A surgical drill rides on a closed slide that hides a rail and ball screw. The slide's open front needs closing, while the arm that carries the drill still passes through and moves. Datum: z along the slide, y across it from its middle.

- The slide body's front face is 42 mm wide and runs from z = −89 to 328, with 2 mm corners. Its side walls are 4 mm thick.
- It has M3 threads at y = ±13, at z = −85 and z = 323.
- The moving neck is 10 mm wide and fills z = 0 to 28 at rest. It travels from −65 to +85 mm.
- Parts fixed to the neck pass 6 mm in front of the body's face. Inside, the carrier passes 1 mm behind it.
- A self-adhesive lip seal, 204 × 36 × 0.8 mm, must stick round the opening from outside.
- Load: wiping and a drape only.
- 40 a year.

Only wiping loads this piece, and there are 6 mm in front of the body's face and 1 mm behind. A flat sheet is enough: 1.5 mm 5052 aluminium, laser-cut and anodised against disinfectant. With the 0.8 mm seal on top, 3.7 mm stay free below the moving parts.

The outline repeats the body's face, 42 × 417 mm with 2 mm corners, so no edge stands out.

The neck sweeps z = −65 to 113. The slot runs from −70 to 118, 5 mm more at each end, and is 18 mm wide, which leaves 4 mm on each side of the neck. The seal then has 9 mm of metal to stick to along each side and 8 mm at each end.

Four 3.4 mm holes take the M3 screws at the ends. The long edges simply rest on the body's walls.

The part in CadQuery (millimetres):

```python
"""Slide lid."""

import cadquery as cq

SLIDE_X = (56, 97)
SLIDE_Y = 21
SLIDE_Z = (-89, 328)
LID_T = 1.5
LID_SCREWS = (-85, 323)
FEED = (-65, 85)
CARRIER_NECK = (104, 5, 28)
LID_SLOT_Y = 9
LID_SLOT_Z = (FEED[0] - 5, CARRIER_NECK[2] + FEED[1] + 5)
CLEAR = {2: 2.4, 3: 3.4, 4: 4.5, 5: 5.5, 6: 6.6, 8: 9, 10: 11}


def grid(a, b):
    return [(u, v) for u in a for v in b]


def both(size, middle=0):
    return middle - size, middle + size


def plate(y, z, radius):
    """A rounded plate as thick as the lid, y to either side and between the two z."""
    return (
        cq.Workplane("YZ", origin=(SLIDE_X[1], 0, (z[0] + z[1]) / 2))
        .rect(2 * y, z[1] - z[0])
        .extrude(LID_T)
        .edges("|X")
        .fillet(radius)
    )


screw_holes = (
    cq.Workplane("YZ", origin=(SLIDE_X[1], 0, 0))
    .pushPoints(grid(both(13), LID_SCREWS))
    .circle(CLEAR[3] / 2)
    .extrude(LID_T)
)

result = (
    plate(SLIDE_Y, SLIDE_Z, 2)
    .cut(plate(LID_SLOT_Y, LID_SLOT_Z, 2))
    .cut(screw_holes)
)
```
